A toy dog's curled tail wags 23° each way about an upright axis, and this is one of the two halves that make it, split along that axis. Heights are from the point where the tail leaves the back. The rump holds the tail in a 4.6 mm bore from -3.3 to -0.5 mm, and in a 2.4 mm bore through a shelf from -11.2 to -9.9 mm. Both bores are closed round it at assembly.

Between them a springy lever, 1.2 mm thick, clips on at -4.7 mm. Its bore is 4.2 mm with a flat 1.9 mm from the axis; it drives the tail, but must slip when a child twists it. A hand pushes the curl sideways with 20 N, at worst 10 mm up. Yearly need: 300,000.

The push decides the post. At the top of the upper bore it gives 20 × 10.5 = 210 N mm, which is 25 MPa in a solid 4.4 mm stalk. ABS carries that, and it bonds to the other half along the whole seam.

Below the lever the post narrows to 3.7 mm, then to a 2.2 mm spigot in the shelf. The shoulder between them rests on the shelf and the lever stops under the upper bore, so the tail can neither drop nor be pulled out.

A flange 5.4 mm across carries the lever. Above it a flat, 0.2 mm deep, matches the lever's own. It sets the wag in the right direction, and the lever's jaws ride off it when the tail is twisted.

The curl is hollow with a 1.3 mm wall, to save weight and avoid sinks; only the solid boss behind its peg, 3.5 mm thick, can still leave one on the outside. That peg, 1.6 mm across, places the halves, but with it alone they can still turn about it: 1° puts the two halves of the spigot 0.28 mm out of line, and the shelf's bore has only 0.2 mm of play. So a second peg, 1.2 mm across and 1 mm long, stands on the post's axis at -8 mm. With 0.05 mm of play round each peg, the spigot's halves are then at most about 0.07 mm out of line. The designer of the other half is asked for a 1.3 mm hole for it, 1.2 mm deep, which leaves 0.4 mm of that half's post behind it. Everything draws from the seam, so two plain mould halves do.

The model, in FreeCAD:

```python
"""Left tail half."""

import math
import FreeCAD as App
import Part
from FreeCAD import Vector

WALL = 1.3
DRAFT = 1
PEG_D = 1.6
PEG_L = 2
BOSS_D = 3.6
STALK_D = 4.4
TAIL_FLANGE_D, TAIL_FLANGE_T, TAIL_POST_D, TAIL_SPIGOT_D, TAIL_SHELF = 5.4, 0.9, 3.7, 2.2, (-11.2, -9.9)
TAIL_PEGS = ((1.2, 5.6),)
POST_PEG_Z, POST_PEG_D, POST_PEG_L = -8, 1.2, 1  # a short peg in the post keeps the halves from turning about the first
LEVER_Z = -4.7
LEVER_T = 1.2
DETENT = 0.2
RUN = 0.1


def sin(a):
    return math.sin(math.radians(a))


def cos(a):
    return math.cos(math.radians(a))


def tan(a):
    return math.tan(math.radians(a))


def merge(a, b, blend):
    near = max(blend - abs(a - b), 0)
    return min(a, b) - (near**3 / (6 * blend**2) if near else 0)


def common(a, b, blend):
    return -merge(-a, -b, blend)


def clay(*masses):
    """Masses (blend, form), each blended into those before it; a negative blend scoops it out."""

    def form(x, y, z):
        d = 99
        for blend, mass in masses:
            d = merge(d, mass(x, y, z), blend) if blend >= 0 else common(d, -mass(x, y, z), -blend)
        return d

    return form


def egg(centre, radii, tilt=0):
    """An ellipsoid."""
    (cx, cy, cz), (a, b, c), co, si = centre, radii, cos(tilt), sin(tilt)

    def form(x, y, z):
        u, w = (x - cx) * co + (z - cz) * si, (z - cz) * co - (x - cx) * si
        p, q, r = abs(u) / a, abs(y - cy) / b, abs(w) / c
        k = math.sqrt(p * p + q * q + r * r) + 1e-9
        return (k - 1) / (math.hypot(p / k / a, q / k / b, r / k / c) + 1e-9)

    return form


def limb(start, start_r, end, end_r):
    """A cone with a ball at each end."""
    length = math.dist(start, end)
    (ux, uy, uz), slope = ((b - a) / length for a, b in zip(start, end)), (end_r - start_r) / length

    def form(x, y, z):
        x, y, z = x - start[0], y - start[1], z - start[2]
        along = x * ux + y * uy + z * uz
        across = math.sqrt(max(x * x + y * y + z * z - along * along, 0))
        t = min(max(along + across * slope / math.sqrt(1 - slope * slope), 0), length)
        return math.hypot(along - t, across) - start_r - slope * t

    return form


def under(form, depth):
    """What lies deeper than depth under the surface of a form."""

    def inner(x, y, z):
        d = form(x, y, z)
        slope = math.hypot(form(x + 0.3, y, z) - form(x - 0.3, y, z), form(x, y + 0.3, z) - form(x, y - 0.3, z), form(x, y, z + 0.3) - form(x, y, z - 0.3)) / 0.6
        return d + depth * (0.3 + 0.7 * slope)

    return inner


def beyond(origin, normal):
    """All that lies on the side of the origin to which the normal points."""
    (ox, oy, oz), (nx, ny, nz) = origin, normal
    return lambda x, y, z: (ox - x) * nx + (oy - y) * ny + (oz - z) * nz


def profile(form, foot, out, up, poles, count):
    """Points along the form's outline from pole to pole, in the half plane that stands out from its axis."""
    foot, out, up, step = tuple(foot), tuple(out), tuple(up), 0.4
    place = lambda r, h: tuple(f + r * o + h * u for f, o, u in zip(foot, out, up))

    def settle(r, h):
        for _ in range(5):
            d = form(*place(r, h))
            dr, dh = (form(*place(r + 1e-4, h)) - d) * 1e4, (form(*place(r, h + 1e-4)) - d) * 1e4
            slope = math.hypot(dr, dh)
            r, h = r - d * dr / slope**2, h - d * dh / slope**2
            if abs(d) < 0.01:
                break
        return r, h, -dh / slope, dr / slope

    line, end = [settle(0.2, poles[0])], settle(0.2, poles[1])
    while math.dist(line[-1][:2], end[:2]) > 1.2 * step and len(line) < 500:
        r, h, dr, dh = line[-1]
        line.append(settle(r + step * dr, h + step * dh))
    line = [p[:2] for p in (*line, end)]
    run = [0]
    for a, b in zip(line, line[1:]):
        run.append(run[-1] + math.dist(a, b))
    points, k = [], 1
    for j in range(count + 1):
        s = run[-1] * j / count
        while k < len(run) - 1 and run[k] <= s:
            k += 1
        t = (s - run[k - 1]) / (run[k] - run[k - 1])
        r, h = (a + (b - a) * t for a, b in zip(line[k - 1], line[k]))
        points.append(place(*settle(r, h)[:2]))
    return points


def sections(form, foot, top, start, around, count):
    """Closed sections of a form, ring after ring round the axis through two points inside it."""
    foot, top, start = Vector(*foot), Vector(*top), Vector(*start)
    up = (top - foot).normalize()
    first = (start - up * start.dot(up)).normalize()
    poles = []
    for h, way in ((0, -1), ((top - foot).Length, 1)):
        while (d := form(*(foot + up * h))) < -1e-4:
            h -= way * max(d, -1) / 2
        poles.append(h)
    outs = [first * cos(360 * i / around) + up.cross(first) * sin(360 * i / around) for i in range(around)]
    return list(zip(*(profile(form, foot, out, up, poles, count) for out in outs)))


def lofted(rings):
    """A smooth solid through rings of points; the first and the last are laid flat and close it."""
    rings = [[Vector(*p) for p in ring] for ring in rings]
    for ring in (rings[0], rings[-1]):
        a, b, c = (ring[len(ring) * k // 3] for k in range(3))
        normal = (b - a).cross(c - a).normalize()
        ring[:] = [p - normal * (p - a).dot(normal) for p in ring]
    wires = []
    for ring in rings:
        curve = Part.BSplineCurve()
        curve.interpolate(Points=[*ring, ring[0]], Parameters=[float(i) for i in range(len(ring) + 1)])
        wires.append(Part.Wire([curve.toShape()]))
    return Part.makeLoft(wires, True, False, False, 8)


def post(x, z, d, y0, y1, draft=DRAFT):
    """A round boss or peg along y: d across at y0, and drafted thinner toward y1 (thicker, if draft is negative)."""
    length = abs(y1 - y0)
    return Part.makeCone(d / 2, d / 2 - length * tan(draft), length, Vector(x, y0, z), Vector(0, y1 - y0, 0))


def outline(points, y=0):
    """A face through points (x, z), square to y."""
    corners = [Vector(x, y, z) for x, z in points]
    return Part.Face(Part.makePolygon([*corners, corners[0]]))


def turned(*points):
    """The outline (r, z) turned about z."""
    return outline(points).revolve(Vector(0, 0, 0), Vector(0, 0, 1), 360)


def both_sides(form):
    return lambda x, y, z: form(x, math.hypot(y, 0.5), z)


CURL = clay((0, egg((-1.4, 0, 5.9), (5.8, 4.7, 4.1), -12)), (2.5, egg((-5.2, 0, 6.3), (3.3, 3.1, 3.1))), (2.5, egg((1.2, 0, 4.2), (3.8, 4.4, 3.6))),
            (1.5, limb((0, 0, -1), STALK_D / 2 - 0.3, (0, 0, 2), STALK_D / 2)),
            (-2.5, both_sides(limb((-1.8, 6.2, 5), 1.9, (-3.6, 4.4, 1.2), 1.6))))  # the eye of the curl

r, flange, post_r, spigot, (low, high) = STALK_D / 2, TAIL_FLANGE_D / 2, TAIL_POST_D / 2, TAIL_SPIGOT_D / 2, TAIL_SHELF
under_flange = LEVER_Z - TAIL_FLANGE_T

room = lofted(sections(clay((0, under(CURL, WALL)), (-1.5, beyond((0, 0, 1.8), (0, 0, -1)))), (-2, -1, 5.5), (-2, 1, 5.5), (0, 0, 1), 40, 30))
for x, z in TAIL_PEGS:
    room = room.cut(post(x, z, BOSS_D - 0.2, -4, 6, -DRAFT / 2))

half = turned((0, low), (spigot - 0.2, low), (spigot, low + 0.2), (spigot, high + RUN), (post_r - 0.2, high + RUN), (post_r, under_flange - 0.3),
              (post_r + 0.3, under_flange), (flange, under_flange), (flange, LEVER_Z), (r, LEVER_Z), (r, 2.2), (0, 2.2))
notch = outline([(-flange, LEVER_Z), (DETENT - r, LEVER_Z), (DETENT - r, LEVER_Z + LEVER_T), (-flange, LEVER_Z + LEVER_T + 1)], -r)
half = half.cut(notch.extrude(Vector(0, 2 * r, 0)))
half = half.fuse(lofted(sections(CURL, (0, 0, 2), (-0.5, -0.8, 7), (0, -1, 0), 56, 48)))
half = half.cut(Part.makeBox(200, 100, 200, Vector(-100, -100, -100)))
half = half.cut(room)
half = half.fuse(post(0, POST_PEG_Z, POST_PEG_D, 0, -POST_PEG_L))
for x, z in TAIL_PEGS:
    half = half.fuse(post(x, z, PEG_D, 0, -PEG_L))

# Pieces of the two sides are drawn on the right, and mirrored for the left.
result = half.removeSplitter().mirror(Vector(0, 0, 0), Vector(0, 1, 0))
Part.show(result)
```
